A toy vehicle is switched forward, off and reverse by tilting one lever 28° to either side of upright. Design that lever. Distances are from the pivot axis, and depths from the front face of the switch cover.

It turns on a 2.4 mm pin. A 4.6 mm tubular socket in the cover reaches back to depth 2.8 and is the lever's front stop; the pin's shoulder begins at 5.1. Two spring contact strips, 2.6 mm wide, ride on the lever's back, level when it is upright, centred 3.7 mm above and below the pivot. Each has a 1.3 mm hole, and its seat must lie at depth 4.45. Together they push the lever forward with about 5 N.

A sprung nose of 1.5 mm radius presses from below and must find three positions. The lever leaves the cover 8.6 mm up, through a slot from depth 2.6 to 6.0. A finger applies about 3 N. Annual need: 50,000, used indoors.

Acetal slides well on the pin and under the spring nose, and it insulates the two contact strips from each other. The lever is moulded in one piece.

A 12.8 mm disc round the pivot has three 90° notches in its lower rim, 28° apart and 2.4 mm wide. Their bottoms are rounded to 1.2 mm, less than the nose, so it seats on both flanks. The disc's front is hollowed to clear the cover's socket and the rivet heads. At the back, two beds 2.8 mm wide and 0.35 deep stop the strips turning on their single rivets.

The pivot hole is 2.6 mm. The stem is 2.7 mm wide and 2 thick where it leaves the disc: 3 N at the knob gives 3 × 10.6 / 2.43 = 13 MPa. Higher up it thickens to 3 mm, which fills the slot with 0.2 mm on each side.

The knob stands up to 20 mm above the pivot, well clear of the cover, with 1.2 mm rounded edges.

The model, in FreeCAD:

```python
"""Switch lever. Origin on the pivot, at the cover's front face."""

import FreeCAD as App
import Part
from FreeCAD import Vector

HOLDER_FROM = 7
THROW = 28
LEVER_X, LEVER_T, STEM_X, STEM_FROM = (2.8, 4.8), 2.7, 5.8, 6.4
KNOB_X, KNOB_FROM, KNOB_TO, KNOB_R = 1, 14, 20, 1.2
DISC_D = 12.8
DISC_FRONT = 1.7
PIVOT_HOLE = 2.6
SOCKET_WALL = 1
NOTCH_HALF, NOTCH_R = 1.2, 1.2  # three notches in the disc's rim: forward, off, reverse
WIPER_W = 2.6
WIPER_BED = 0.35
WIPER_AT = 3.7
WIPER_RIVET_D = 1.2
WIPER_X = LEVER_X[1] - WIPER_BED
NOTCH_APEX = ((DISC_D / 2) ** 2 - NOTCH_HALF**2) ** 0.5 - NOTCH_HALF

X = Vector(1, 0, 0)

side = [(LEVER_X[0], 0), (LEVER_X[1], 0), (LEVER_X[1], STEM_FROM), (STEM_X, STEM_FROM + 1), (STEM_X, KNOB_TO),
        (KNOB_X, KNOB_TO), (KNOB_X, KNOB_FROM), (LEVER_X[0], KNOB_FROM)]
side = Part.makePolygon([Vector(x, -LEVER_T / 2, z) for x, z in side + side[:1]])
lever = Part.Face(side).extrude(Vector(0, LEVER_T, 0))
knob_edges = [e for e in lever.Edges if abs(e.CenterOfMass.y) < 1e-6
              and (abs(e.CenterOfMass.z - KNOB_TO) < 1e-6 or abs(e.CenterOfMass.x - KNOB_X) < 1e-6)]
lever = lever.makeFillet(KNOB_R, knob_edges)

disc_t = LEVER_X[1] - DISC_FRONT
disc = Part.makeCylinder(DISC_D / 2, disc_t, Vector(LEVER_X[1], 0, 0), Vector(-1, 0, 0))
wedge = [(0, 0), (2, -2), (2, 2), (0, 0)]
notch = Part.Face(Part.makePolygon([Vector(DISC_FRONT, NOTCH_APEX + y, z) for y, z in wedge])).extrude(X * disc_t)
notch = notch.makeFillet(NOTCH_R, [e for e in notch.Edges if e.CenterOfMass.y < NOTCH_APEX + 0.01])
for i in range(3):
    disc = disc.cut(notch.rotated(Vector(0, 0, 0), X, -90 - THROW + i * THROW))
lever = lever.fuse(disc).removeSplitter()

# room for the pivot's socket and the rivets' heads
room_t = LEVER_X[0] - DISC_FRONT
socket = Part.makeCylinder(PIVOT_HOLE / 2 + SOCKET_WALL + 0.3, room_t, Vector(DISC_FRONT, 0, 0), X)
r = WIPER_RIVET_D
a = Vector(DISC_FRONT, -r, -WIPER_AT)
b = Vector(DISC_FRONT, r, -WIPER_AT)
c = Vector(DISC_FRONT, r, WIPER_AT)
d = Vector(DISC_FRONT, -r, WIPER_AT)
slot = Part.Wire([
    Part.Arc(a, Vector(DISC_FRONT, 0, -WIPER_AT - r), b).toShape(),
    Part.LineSegment(b, c).toShape(),
    Part.Arc(c, Vector(DISC_FRONT, 0, WIPER_AT + r), d).toShape(),
    Part.LineSegment(d, a).toShape(),
])
lever = lever.cut(socket.fuse(Part.Face(slot).extrude(X * room_t)))

lever = lever.cut(Part.makeCylinder(PIVOT_HOLE / 2, HOLDER_FROM, Vector(0, 0, 0), X))
for z in (-WIPER_AT, WIPER_AT):
    lever = lever.cut(Part.makeCylinder((WIPER_RIVET_D + 0.1) / 2, HOLDER_FROM, Vector(0, 0, z), X))

# beds that keep the wipers from turning
bed_w = WIPER_W + 0.2
for z in (-WIPER_AT, WIPER_AT):
    lever = lever.cut(Part.makeBox(WIPER_BED, DISC_D, bed_w, Vector(WIPER_X, -DISC_D / 2, z - bed_w / 2)))

result = lever.removeSplitter()
Part.show(result)
```
